A flap servo sits inside a wing and must come out for service from below. Design the cover for its opening in the port wing; 12 a year.

Datum: hinge axis at the flap's inboard end. The opening in the 0.6 mm lower skin reaches from 41 to 125 mm ahead of the hinge, and from 20 mm inboard to 125 mm outboard, with 11 mm corners. The skin lies about 30 mm below the axis at the opening's rear edge and 37 mm at its front.

The servo's flat flank is 13 mm below the axis. It has two M4 threads, 10 mm deep, 82 mm ahead of the hinge, at 25 and 75 mm outboard. The skin's edge can carry nothing. The outside should be flush, and the cover must stay on at 50 m/s and in rain.

The skin's edge can't carry a screw, so the cover stands on the servo. Two posts, 14 mm across, reach from the panel to the servo's flank and set its height, so it lies flush without a ledge.

The panel is 1.8 mm thick and follows the wing's lower surface. Printed in PA12 powder, panel and posts are one piece, and no block is needed for a part wanted 12 times a year.

It measures 143.5 x 82.5 mm, which leaves 0.75 mm all round in the opening for paint and for warmth, since nylon grows more than aluminium.

The screws go down inside the posts. Counterbores of 8.4 mm end 4 mm short of the servo, so an M4 x 12 button screw has 8 mm of its 10 mm thread, and its head is out of the airflow. The nylon squeezed under each head is only those 4 mm, but it still creeps, and the screw, stretched over the same 4 mm, loses much of its pull. So thread locker must keep both screws from turning, fresh at every refit.

CAD program (CadQuery, mm):

```python
"""Inner flap cover port, drawn with its outside up: x runs outboard along the hinge axis, y forward and z down. The flap's inboard end, the brief's datum, lies at x = 47.2. Its two posts stand on the servo."""

import math
import cadquery as cq

X, Z = cq.Vector(1, 0, 0), cq.Vector(0, 0, 1)

COVER_WALL = 1.8
SEAM = 1.5
ROOT_X, KINK_X = 245, 1155
WING_ROWS = [(ROOT_X, -352, 229, 377, -31, 55, 25, 16), (KINK_X, -389, 182, 380, 39, 58, 29, 16)]
INNER_FLAP_X = 292
SERVO_AT = 66
SERVO_SIZE = (76, 26, 95)
FLANK_SCREWS, COVER_CHORD, COVER_REACH = [(16, -25), (16, -75)], (41, 125), 125  # a flush cover on the servo's flank: ahead of the hinge, and along it
COVER_PAST = 20  # so far past the surface's end, over the crank
COVER_POST = SERVO_SIZE[1] / 2 + 4

a, b = (cq.Vector(row[0], row[2], row[4]) for row in WING_ROWS)
HINGE = b - a
SWEEP = math.asin(HINGE.y / HINGE.Length)
CHORD = cq.Vector(math.sin(SWEEP), math.cos(SWEEP), 0)
FLAP_END = (INNER_FLAP_X - ROOT_X) * HINGE.Length / HINGE.x


def spread(a, b, count):
    return [a + (b - a) * k / (count - 1) for k in range(count)]


def profile(t, thick, hinge):
    """Half thickness of an aerofoil at the fraction t of the way from its nose to its hinge (NACA four-digit, hinge at 77%)."""
    naca = lambda x: 10 * (0.2969 * math.sqrt(x) - 0.126 * x - 0.3516 * x**2 + 0.2843 * x**3 - 0.1015 * x**4)
    return thick * naca(0.77 * t) + (hinge - thick * naca(0.77)) * t**3


def surface(s, b):
    """The lower skin, over +z: s along the hinge, b from the nose (0) to the hinge (1)."""
    rows = [(r[2] - r[1], *r[5:]) for r in WING_ROWS]
    ahead, thick, hinge, camber = (u + (v - u) * s / HINGE.Length for u, v in zip(*rows))
    t = b * b
    height = math.copysign(1, b) * profile(t, thick, hinge) - camber * 6.75 * t * (1 - t) ** 2
    return X * s - CHORD * (ahead * (1 - t)) + Z * height


def half_body(stations, depth=0.0, foot=1.0, marks=41):
    """The solid under the skin, so deep under it, on a foot below z = 0."""
    rings, face = [], CHORD.cross(Z)
    for s in stations:
        level = surface(s, 0).dot(face)
        points = []
        for b in spread(0, 1, marks):
            along = surface(s + 0.01, b) - surface(s - 0.01, b)
            normal = along.cross(surface(s, b + 1e-4) - surface(s, b - 1e-4)).normalized()
            p, run = surface(s, b) - normal * depth, along.normalized()
            points.append(p + run * ((level - p.dot(face)) / run.dot(face)))
        last, first = (p - Z * (p.z + foot) + CHORD * (way * 0.08 * (p.z + foot)) for p, way in ((points[-1], 1), (points[0], -1)))
        rings.append(
            cq.Wire.assembleEdges(
                [
                    cq.Edge.makeSpline(points, parameters=list(range(marks))),
                    cq.Edge.makeLine(points[-1], last),
                    cq.Edge.makeLine(last, first),
                    cq.Edge.makeLine(first, points[0]),
                ]
            )
        )
    return cq.Solid.makeLoft(rings, True)


# The opening for a servo, in its foil's plan
start, end = FLAP_END - COVER_PAST + SEAM / 2, FLAP_END + COVER_REACH - SEAM / 2
span = [start - 20, end + 20]
screws = [(FLAP_END - z, -SERVO_AT - u) for u, z in FLANK_SCREWS]

posts = cq.Workplane("XY", origin=(0, 0, SERVO_SIZE[1] / 2)).pushPoints(screws).circle(7).extrude(80)

cover = (
    cq.Workplane("XY", origin=((start + end) / 2, -sum(COVER_CHORD) / 2, 0))
    .box(end - start, COVER_CHORD[1] - COVER_CHORD[0] - SEAM, 100, centered=(True, True, False))
    .edges("|Z")
    .fillet(11 - SEAM / 2)
    .cut(cq.Workplane(obj=half_body(span, COVER_WALL, 4)))
    .union(posts)
    .intersect(cq.Workplane(obj=half_body(span)))
)
cover = (
    cover.copyWorkplane(cq.Workplane("XY", origin=(0, 0, COVER_POST + 60)))
    .pushPoints(screws)
    .cboreHole(4.5, 8.4, 60, 70)
)

result = cover.mirror("XZ")
```
